This housing joins a robot's arm to its lift and contains the shoulder's drive.

Datum: shoulder axis, z = 0 at the underside, x away from the lift.

- **Lift slide:** two ribs at y = ±29.5, 10 mm wide and 70 mm high, end flat at x = -73. M5 threads at y = ±29.5, z = 44 and 60; 5 mm dowels stand out 6 mm at y = ±29.5, z = 10; a cable comes through at y = -29.5, z = 26.
- **Bearing:** 30 x 47 x 13 mm, held from above by a 68 mm ring with four M4 screws on a 57 mm circle.
- **Hub:** carries the upper arm and comes up through the floor into the bearing. It is 35 mm across below the bearing, and its 64 mm flange turns 1 mm below the underside.
- **Belt:** z = 21 to 30, wheel 62.5 mm, pulley 27.5 mm, centres 49.4 mm.
- **Motor:** above the belt, 42 mm wide and 27 mm high, ears screwed at y = ±27.
- **Upper arm:** turns 7 mm below, the screw heads on its lid 2.3 mm below. Its 8 mm stop pin, at 40 mm radius, reaches z = 5 and points to the lift at mid-swing. The swing must end at ±93°.

The arm is built complete before it is hung on the lift. Worst load at the lift's face: 109 N m, pulling the top away. Spills, ethanol; 60 a year.

Bearing, motor and lift must stay true to each other, so the housing is one piece, milled from a 6061 block and powder coated. Bearing seat, dowel holes and threads are masked, as the coat is thicker than their fits allow. So are the lift face, where it would creep under the screws' pull, and the stop groove, where the pin would chip it. A casting pattern would not pay at 60 a year.

The floor is 16 mm thick: 13 mm for the bearing and a 3 mm ledge under it. It also takes the lift's dowels in closed holes 10 mm deep, for which the 6 mm wall is too thin. Two posts hold the motor's ears at z = 32, just above the belt.

An arc groove in the underside, 8.5 mm wide and 5.5 mm deep, takes the stop pin. Its ends stop the arm at ±93°.

The screws to the lift go in from inside, beside the motor, so the finished arm can be hung with its drive fitted. Under 109 N m the upper pair carries 109,000 x 60 / (2 x (60² + 44²)) = 590 N each, well within an M5.

The housing is 67 mm high, and a 3 mm lid makes up the slide's 70 mm. Inner corners have a 6.5 mm radius for the cutter.

CAD program (build123d, mm):

```python
"""Shoulder housing."""

from math import cos, degrees, radians, sin
from build123d import *

BUSH_D = 8
ARM_CABLE_D = 5
COLUMN_W = 116
STRIP_W = 46
SLIDE_WALL = 10
SLIDE_GAP, STAND_OFF = 1.5, 3
SLIDE_Y = STRIP_W / 2 + SLIDE_GAP + SLIDE_WALL / 2
SHOULDER_X = 134
UPPER_L = 300
FORE_L = 290
LINK_R = 52
HOUSING_H = 67
UPPER_H = 60
FORE_H = 39
HOUSING_L = SHOULDER_X - COLUMN_W / 2 - STAND_OFF
SWING = {"shoulder": 93, "elbow": 165, "wrist": 160}
LINK_WALL, LINK_FLOOR, LEDGE, BOSS_H, PRESS = 6, 4, 3, 16, 0.03
BEARING = (30, 47, 13)
HUB_FLANGE = (64, 6)
HUB_CIRCLE = 50
HUB_GRIP = 10.5
RETAINER_CIRCLE = 57
KEY_WAY = 9.5
DOWEL = (5, 16)
PIN, STOP_R, STOP_SEAT, STOP_GROOVE, STOP_ANGLE = (8, 28), 40, 16, (8.5, 5.5), {"shoulder": 180, "elbow": 180, "wrist": 45}
SHORT_CENTRES, LONG_CENTRES, POST_Y, HIGH_POST, LOW_POST, CLIP_POST = 49.4, 126.3, 27, 32, 16.5, (45, 29.5)
X = Vector(1, 0, 0)
Z = Vector(0, 0, 1)
UPRIGHT, CUT, SIDES = (Align.CENTER, Align.CENTER, Align.MIN), Mode.SUBTRACT, (-1, 1)
COARSE = {3: 0.5, 4: 0.7, 5: 0.8, 6: 1, 8: 1.25}
CORE, CLEAR = {3: 2.5, 4: 3.3, 5: 4.2, 6: 5, 8: 6.8}, {3: 3.4, 4: 4.5, 5: 5.5, 6: 6.6}


def about(size, middle=0):
    return middle - size / 2, middle + size / 2


def block(x, y, z, r=0, mode=Mode.ADD):
    """A box between the limits x, y and z; r rounds its upright edges."""
    with BuildSketch(Plane.XY.offset(z[0])) as plan:
        with Locations((sum(x) / 2, sum(y) / 2)):
            RectangleRounded(x[1] - x[0], y[1] - y[0], r) if r else Rectangle(x[1] - x[0], y[1] - y[0])
    extrude(plan.sketch, z[1] - z[0], mode=mode)


def boss(d, length, at=(0, 0, 0), along=Z, mode=Mode.ADD):
    with Locations(Plane(at, z_dir=along)):
        Cylinder(d / 2, length, align=UPRIGHT, mode=mode)


def patch(u, v, r=0, mode=Mode.ADD):
    """A rectangle between the limits u and v, in a sketch."""
    with Locations((sum(u) / 2, sum(v) / 2)):
        RectangleRounded(u[1] - u[0], v[1] - v[0], r, mode=mode) if r else Rectangle(u[1] - u[0], v[1] - v[0], mode=mode)


def holes(places, along, d, depth, **kind):
    return [dict(at=tuple(at), along=tuple(along), d=d, depth=depth, **kind) for at in places]


def passing(places, along, m, depth, **kind):
    return holes(places, along, CLEAR[m], depth + 3, **kind)


def tapped(places, along, m, length):
    return holes(places, along, CORE[m], length + 3 * COARSE[m] + 0.3 * CORE[m], tap=m, tap_depth=length)


def drill(table):
    """Cuts a table of holes; depth reaches to the drill's point, threads are plain."""
    tools = []
    for h in table:
        r = h.get("ream", h["d"]) / 2
        wall = [(r, h["depth"] - 0.6 * r), (0, h["depth"])]
        if "tap" in h:
            mouth = [(h["tap"] / 2, 0), (h["tap"] / 2, h["tap_depth"]), (r, h["tap_depth"])]
        elif "countersink" in h:
            mouth = [(h["countersink"] / 2, 0), (r, h["countersink"] / 2 - r)]
        elif "counterbore" in h:
            mouth = [(h["counterbore"][0] / 2, 0), (h["counterbore"][0] / 2, h["counterbore"][1]), (r, h["counterbore"][1])]
        else:
            mouth = [(r, 0)]
        half = Face(Wire.make_polygon([(a, 0, b) for a, b in [(0, 0), *mouth, *wall]]))
        tools.append(Solid.revolve(half, 360, Axis.Z).moved(Location(Plane(h["at"], z_dir=h["along"]))))
    add(tools, mode=CUT)


def square(a, b, x=0, y=0):
    return [(x + i * a / 2, y + j * b / 2) for i in SIDES for j in SIDES]


def bolt_circle(d, z):
    return [(x, y, z) for x, y in square(d / 2 ** 0.5, d / 2 ** 0.5)]


def clip_reach(d):
    """From a cable clip's screw to the middle of its cable."""
    return d / 2 + 7


HOUSING_BOLTS, CABLE_AT = [(s * SLIDE_Y, z) for s in SIDES for z in (44, 60)], (-SLIDE_Y, 26)
HOUSING_PINS = [(s * SLIDE_Y, 10) for s in SIDES]


def link_outline(back, front):
    """Round at the front joint, and at the back one too unless it is the shoulder housing."""
    with BuildSketch() as outline:
        with Locations((front, 0)):
            Circle(LINK_R)
        patch((back, front), about(2 * LINK_R))
        if back == 0:
            Circle(LINK_R)
    return outline.sketch


def stop_place(joint):
    return STOP_R * cos(radians(STOP_ANGLE[joint])), STOP_R * sin(radians(STOP_ANGLE[joint]))


def stop_seat(joint, z):
    return holes([(*stop_place(joint), z)], -Z, 7.8, STOP_SEAT + 3, ream=PIN[0] - PRESS)


def hub_screws(height):
    """A link or the gripper is screwed to its hub from below, and comes off without opening the joint."""
    return passing(bolt_circle(HUB_CIRCLE, 0), Z, 5, height, counterbore=(KEY_WAY, height - HUB_GRIP))


def lid_screws(back, front):
    y = LINK_R - LINK_WALL / 2
    return [(back + 40, -y), (back + 40, y), (front + y, 0)] if back else square(front - 80, 2 * y, front / 2)


LINKS = {"housing": (-HOUSING_L, 0, HOUSING_H, "shoulder", SHORT_CENTRES, HIGH_POST),
         "upper": (0, UPPER_L, UPPER_H, "elbow", LONG_CENTRES, HIGH_POST),
         "fore": (0, FORE_L, FORE_H, "wrist", LONG_CENTRES, LOW_POST)}
HANGS_ON = {"upper": "shoulder", "fore": "elbow"}
HOUSING_HOLES = (passing([(-HOUSING_L, y, z) for y, z in HOUSING_BOLTS], X, 5, LINK_WALL) + holes([(-HOUSING_L, *CABLE_AT)], X, BUSH_D, LINK_WALL + 3)
                 + holes([(-HOUSING_L, y, z) for y, z in HOUSING_PINS], X, DOWEL[0] - 0.2, 10, ream=DOWEL[0] + 0.03))
CABLE_DIP = 10


def clip_seat(front):
    return front - CLIP_POST[0], -clip_reach(ARM_CABLE_D), CLIP_POST[1]


def link_threads(name):
    back, front, height, _, centres, post = LINKS[name]
    return (tapped([(x, y, height) for x, y in lid_screws(back, front)], -Z, 3, 9) + tapped([(front - centres, s * POST_Y, post) for s in SIDES], -Z, 4, 11)
            + ([] if back else stop_seat(HANGS_ON[name], height) + tapped([clip_seat(front)], -Z, 4, 9)))


def link_low_holes(name):
    back, front, height = LINKS[name][:3]
    return tapped([front * X + p for p in bolt_circle(RETAINER_CIRCLE, 0)], Z, 4, BOSS_H + 2) + ([] if back else hub_screws(height))


def stop_arc(joint):
    """The angles at which the groove for the next link's stop pin begins and ends."""
    return about(2 * (SWING[joint] - degrees((STOP_GROOVE[0] - PIN[0]) / 2 / STOP_R)), STOP_ANGLE[joint])


name = "housing"

back, front, height, joint, centres, post = LINKS[name]
with BuildPart() as part:
    extrude(link_outline(back, front), height)
    with BuildSketch(Plane.XY.offset(BOSS_H)) as room:
        offset(link_outline(back, front), -LINK_WALL)
        if not back:  # seats of hub and stop pin
            Circle(HUB_FLANGE[0] / 2, mode=CUT)
            patch((-LINK_R, 0), about(2 * LINK_R), mode=CUT)
        fillet([v for v in vertices() if v.X < 1], 6.5)
    extrude(amount=height, mode=CUT)
    if not back:  # the floor stays thick round the bearing only
        with BuildSketch(Plane.XY.offset(LINK_FLOOR)):
            add(room.sketch_local)
            patch((front - LINK_R, front + LINK_R), about(2 * LINK_R), mode=CUT)
            fillet(vertices().group_by(Axis.X)[-1], 6.5)
        extrude(amount=BOSS_H, mode=CUT)
    for s in SIDES:
        boss(10, post, (front - centres, s * POST_Y, 0))
    boss(BEARING[1] - 4, BOSS_H, (front, 0, 0), mode=CUT)
    boss(BEARING[1] - PRESS, BOSS_H, (front, 0, LEDGE), mode=CUT)
    with BuildSketch():
        SlotArc(Edge.make_circle(STOP_R, Plane((front, 0, 0)), *stop_arc(joint)), STOP_GROOVE[0])
    extrude(amount=STOP_GROOVE[1], dir=Z, mode=CUT)
    if not back:  # cables leave the hub's bore by this way
        block((-8, LINK_R), about(16), (height - CABLE_DIP, height), 7.99, CUT)
        boss(10, CLIP_POST[1] - BOSS_H, clip_seat(front), -Z)
    drill(link_threads(name) + link_low_holes(name) + (HOUSING_HOLES if back else []))

result = part.part
```
